The right half of a robot's base cover is a thin formed ABS shell. Near its rear inner corner it has to rest on a pillar and be screwed down there. Design the piece between shell and pillar; it stays with the shell when that comes off.

Origin: centre of the pillar's top. The pillar is 7 mm across flats with an M4 thread. Directly above, the shell's inner face is about 50 mm up and falls roughly 12° toward the rear. The shell has an 8.5 mm hole on the pillar's axis, through which the screw and its key must pass. The cover's parting line runs 22 mm to one side.

The load is small: a share of a cover under 1 kg, and the screw's clamping force. The cover comes off for service. Dry indoor use, 60 a year.

The shell is too thin to screw into at this depth, so I bond a post under it. Its upper end has to match a sloping, curved surface. Sintering in PA12 gives that shape directly, and at 60 a year there is no tool to pay for.

The post is 24 mm in diameter, which leaves about 400 mm² of bonded ring round the screw's well and keeps 10 mm from the parting line. Its top follows the shell's inner face 0.15 mm lower, to leave room for the adhesive.

A 7.9 mm well runs down from the shell's hole to a 3 mm floor that rests on the pillar. The M4 head clamps only that floor, so the formed shell is never squeezed. The floor's 4.5 mm hole allows the post to sit slightly off the pillar's axis.

The model, in CadQuery:

```python
"""Right hood boss, drawn where it stands on the robot: z points up and y to the rear.
The centre of the pillar's top, which is the brief's origin, lies at (-22, 188, 184)."""

import math
import cadquery as cq

CLEAR = {4: 4.5}  # ISO 273 clearance holes
HEAD_D = {4: 7}  # ISO 4762
FAR = 100  # reaches through the hood

GLUE = 0.1
HOOD_WALL = 3.2
SKIRT_WALL = 3
SKIRT_Z = 75
# half width, front, y, back, exponent, z_front, z, z_back of the rings round the hood's top
HOOD = [(217, -289, 5, 256, 2.55, 166, 276, 222), (184, -279, 10, 215, 2.4, 181, 282, 232), (143, -270, 0, 178, 2.5, 182, 262, 240),
        (106, -246, -10, 140, 2.5, 215, 277, 258), (91, -233, -15, 118, 2.5, 256, 286, 278)]


def squircle(n, count):
    """Points round a unit superellipse; the first lies off both axes, where no parting runs."""
    points = []
    for k in range(count):
        t = 2 * math.pi * (k + count // 8) / count
        r = (abs(math.cos(t)) ** n + abs(math.sin(t)) ** n) ** (-1 / n)
        points.append((math.cos(t) * r, math.sin(t) * r))
    return points


def hood_ring(w, front, y, back, n, z_front, z, z_back):
    return [cq.Vector(w * u, y + v * (back - y if v > 0 else y - front), z + v * (z_back - z_front) / 2 + v * v * ((z_back + z_front) / 2 - z))
            for u, v in squircle(n, 48)]


def inner_crease(below, ring, above, wall):
    """The crease inside the hood, a wall's thickness from the flanks on both sides of it."""
    points = []
    for k, p in enumerate(ring):
        along = ring[(k + 1) % len(ring)] - ring[k - 1]
        a = along.cross(p - below[k]).normalized()
        b = along.cross(above[k] - p).normalized()
        points.append(p - (a + b) * (wall / (1 + a.dot(b))) - cq.Vector(0, 0, 1.5 * GLUE))
    return cq.Edge.makeSpline(points, periodic=True, parameters=list(range(len(points) + 1)))


SEAT = 3

CHASSIS_Z, CHASSIS_T = SKIRT_Z + SKIRT_WALL, 6
DECK_Z = CHASSIS_Z + CHASSIS_T
REAR_PILLAR = (22, 188)
PILLAR_H = 100


def make_left_hood_boss():
    """Bonded under the hood; stands on a pillar."""
    top = DECK_Z + PILLAR_H
    rings = [hood_ring(*row) for row in HOOD]
    creases = [inner_crease(*three, HOOD_WALL) for three in zip(rings, rings[1:], rings[2:])]
    roof = [cq.Face.makeRuledSurface(a, b) for a, b in zip(creases, creases[1:])]

    # post with its screw hole
    base = cq.Workplane("XY", origin=(*REAR_PILLAR, top))
    head = base.workplane(offset=SEAT).circle((HEAD_D[4] + 0.9) / 2).extrude(FAR)
    post = base.circle(24 / 2).circle(CLEAR[4] / 2).extrude(FAR).cut(head)

    # keep what lies under the hood
    return cq.Workplane(obj=post.val().split(*roof)).solids("<Z")


result = make_left_hood_boss().mirror("YZ")
```
